This part joins a drone's lift motor to its arm and houses the motor's speed controller.

Datum: rotor axis x = y = 0; x outward along the arm; z = 0 on the arm saddle's flat top.

- Saddle: 60 mm wide, from x = −55 to +45, with M4 threads at x = −42 and +24, y = ±25. A 24 mm hole on the rotor's axis takes the leads down.
- Motor: a round foot, 90 mm across, with M4 threads at x = ±12, y = ±37, reached from below by M4 × 30 screws.
- Speed controller: a potted block 128 × 38 × 8 mm, glued down, which must shed its heat. Its capacitors rise 21 mm above it, at the inboard end, under a separate cover held by two M3 screws at x = −76, y = ±28.5.
- Peak lift 220 N, peak torque 9 N m.
- Rain and wash water enter through the open motor.
- 1,800 a year.

The part is a tray that carries load and conducts heat, so I want metal with thin walls. Milling would turn most of a 147 × 90 × 23 mm block into chips, and 1,800 a year pays for a die. It is A380, die-cast, drilled and powder coated.

The rim follows the motor's foot at 45 mm radius, then runs inboard as a tapering tail to x = −102, around the controller. Walls and floor are 2.5 mm, with 2° of draft. The controller is glued to the floor, which takes its heat.

Solid bosses rise the full 23 mm at the motor screws, so tightening cannot crush the tray, and 7 mm of each M4 × 30 screw is left for the motor. Pads 5 mm thick carry the saddle screws' heads.

Two 4.5 mm drains at y = ±36 lie outside the saddle's edge at 30 mm, so they stay open.

The model, in build123d:

```python
"""Motor base. Here z = 0 lies 23 mm below the saddle's flat top: the underside is at z = 23, the rim at z = 46. x and y are the brief's."""

import math
from collections import namedtuple
from build123d import *

SMA_D = 6.35
SMA_PITCH = 25.4 / 36
POD_SCREWS = [(x, y) for x in (-42, 24) for y in (-25, 25)]
LEAD_HOLE_X, LEAD_HOLE_D = 0, 24
BASE_Z, BASE_H, BASE_R, BASE_WALL, BASE_TAIL, BASE_BOSS, BASE_PAD, BASE_DRAFT = 23, 23, 45, 2.5, -102, 4, 5, 2
BASE_TOP = BASE_Z + BASE_H
MOTOR_SCREWS = [(x, y) for x in (-12, 12) for y in (-37, 37)]
COVER_SCREWS = [(-76, y) for y in (-28.5, 28.5)]
BASE_DRAINS = [(0, y) for y in (-36, 36)]  # beside the saddle, for water that comes in through the motor
PITCH = {2.5: 0.45, 3: 0.5, 4: 0.7, 5: 0.8, 6: 1, SMA_D: SMA_PITCH}
UP, DOWN = (0, 0, 1), (0, 0, -1)
ON = (Align.CENTER, Align.CENTER, Align.MIN)
Drilled = namedtuple("Drilled", "at along d depth thread reamed", defaults=[0, False])


def tapped(at, along, d, depth):
    return Drilled(at, along, d, depth + 3 * PITCH[d], depth)


def drill(holes):
    """Cuts plain and tapped holes in the part being built."""
    cutters = []
    for h in holes:
        mouth = Plane(h.at, z_dir=h.along)
        cutters.append(Solid.make_cylinder((h.d - PITCH[h.d] if h.thread else h.d) / 2, h.depth, mouth))
        if h.thread:
            cutters[-1] += Solid.make_cylinder(h.d / 2, h.thread, mouth)
    add(cutters, mode=Mode.SUBTRACT)


def base_outline(by=0):
    """The rim of the motor base: round under the motor, with a tail for the speed controller."""
    lean = math.radians(9)
    x, y = -BASE_R * math.sin(lean), BASE_R * math.cos(lean)
    with BuildSketch(Plane.XY.offset(BASE_TOP)) as sketch:
        with BuildLine():
            ThreePointArc((x, -y), (BASE_R, 0), (x, y))
            tail = y - (x - BASE_TAIL) * math.tan(lean)
            FilletPolyline((x, y), (BASE_TAIL, tail), (BASE_TAIL, -tail), (x, -y), radius=10)
        make_face()
        if by:
            offset(amount=-by)
    return sketch.sketch


BASE_HOLES = [*(Drilled((x, y, BASE_Z), UP, 4.5, BASE_PAD + 2) for x, y in POD_SCREWS + BASE_DRAINS),
              *(Drilled((x, y, BASE_Z), UP, 4.5, BASE_H + 2) for x, y in MOTOR_SCREWS),
              *(tapped((x, y, BASE_TOP), DOWN, 3, 8) for x, y in COVER_SCREWS), Drilled((LEAD_HOLE_X, 0, BASE_Z), UP, LEAD_HOLE_D, 11)]


def motor_base_casting():
    with BuildPart() as base:
        extrude(base_outline(), -BASE_H, taper=BASE_DRAFT)
        fillet(base.edges().group_by(Axis.Z)[0], 1.5)
        with BuildPart(mode=Mode.SUBTRACT) as room:
            extrude(base_outline(BASE_WALL), BASE_WALL - BASE_H, taper=BASE_DRAFT)
            with BuildSketch(Plane.XY.offset(BASE_TOP)):
                with Locations(*((x, y + math.copysign(3, y)) for x, y in MOTOR_SCREWS + COVER_SCREWS)):
                    SlotCenterToCenter(6, 2 * BASE_BOSS, rotation=90)
            extrude(amount=-BASE_H, taper=-BASE_DRAFT, mode=Mode.SUBTRACT)
            with Locations(Plane.XY.offset(BASE_Z)), Locations(*POD_SCREWS):
                Cone(BASE_BOSS + 1, BASE_BOSS, BASE_PAD, align=ON, mode=Mode.SUBTRACT)
            fillet(room.edges().group_by(Axis.Z)[0], 0.8)
    return base.part


with BuildPart() as base:
    add(motor_base_casting())
    drill(BASE_HOLES)

result = base.part
```
